On the right side of the robot, the launcher's tilt shaft needs a bearing mount on the rear post.

With the tilt axis as origin, y to the rear and z up, the post is a 25 x 50 mm tube. Its front edge is at y 20 and its top at z 5. Holes for M5 screws run right through it at (38, -6), (38, -31) and (56, -62), each lined with a 25 mm long sleeve that takes the screw's pull, so that the tube is not squeezed. The mount lies on the post's inboard face.

The bearing is 22 mm outside and 6 mm wide, of which 1.5 mm is a flange; it goes in from inboard. On the outboard side an angle sensor with a base 26 mm across sits flat over the shaft's end, held by M3 screws 18 mm above and below the axis.

Allow 300 N on the bearing in any direction for hard landings. The launcher hangs between the posts while the mount is screwed on, so the screws must go in from outside. We build one a year.

The axis lies 20 mm ahead of the post, so the mount is a flat plate that reaches forward from the three post screws. It is 6061, 6 mm thick, laser-cut, with the bearing seat and threads machined afterwards.

Six millimetres is enough for the bearing. Behind its flange it fills 4.5 mm of the seat, so its back lies 1.5 mm below the outer face and the sensor sits flat. The seat is 0.02 mm under size for a press fit.

The outline is a band round three circles: 26 mm radius at the axis, which leaves 6.5 mm of metal beyond the sensor's M3 threads, then 16 and 12 mm at the outermost post screws.

The post holes are threaded M5 in the plate, so each screw is driven from outside and needs no nut inboard. With 300 N at the bearing, the worst screw sees about 340 N.

CAD program (CadQuery, mm):

```python
"""Right pivot plate.

x runs to the rear and y up, from an origin 430 mm ahead of the tilt axis and 208 mm below it.
z runs outboard from the inboard face.
"""

from math import acos, atan2, cos, degrees, dist, radians, sin
import cadquery as cq


def polar(radius, angle, about=(0, 0)):
    return (about[0] + radius * cos(radians(angle)), about[1] + radius * sin(radians(angle)))


def heading(start, end):
    return degrees(atan2(end[1] - start[1], end[0] - start[0]))


PLATE = 6
SMALL_SEAT = 22
PRESS = 0.02
LEAD_IN = 0.5
ENCODER_SCREWS = 36
POST_BOLTS = [(468, 202), (468, 177), (486, 146)]
TILT_AXIS = (430, 208)


def wraps(circles):
    """Centre, radius, first angle and angle of wrap for a band that runs anticlockwise round (centre, radius) circles."""
    leaves = [heading(a, b) - degrees(acos((r - s) / dist(a, b))) for (a, r), (b, s) in zip(circles, circles[1:] + circles[:1])]
    return [(centre, r, leaves[k - 1], (leaves[k] - leaves[k - 1]) % 360) for k, (centre, r) in enumerate(circles)]


def band(circles):
    """The outline of such a band."""
    arcs = wraps(circles)
    centre, r, start, _ = arcs[0]
    outline = cq.Workplane("XY").moveTo(*polar(r, start, centre))
    for (centre, r, start, turn), (next_centre, next_r, _, _) in zip(arcs, arcs[1:] + arcs[:1]):
        outline = outline.threePointArc(
            polar(r, start + turn / 2, centre), polar(r, start + turn, centre)
        ).lineTo(*polar(next_r, start + turn, next_centre))
    return outline.close()


def pair(centre, spacing, angle=0):
    return [polar(way * spacing / 2, angle, centre) for way in (-1, 1)]


plate = (
    band([(POST_BOLTS[2], 12), (POST_BOLTS[0], 16), (TILT_AXIS, 26)])
    .pushPoints(POST_BOLTS)
    .circle(5 / 2)
    .pushPoints(pair(TILT_AXIS, ENCODER_SCREWS, 90))
    .circle(3 / 2)
    .pushPoints([TILT_AXIS])
    .circle((SMALL_SEAT - PRESS) / 2)
    .extrude(PLATE)
)

# Bearing seat, with a lead-in on both faces: the third smallest radius, after the two screw sizes.
plate = plate.edges(cq.selectors.RadiusNthSelector(2)).chamfer(LEAD_IN)

result = plate
```
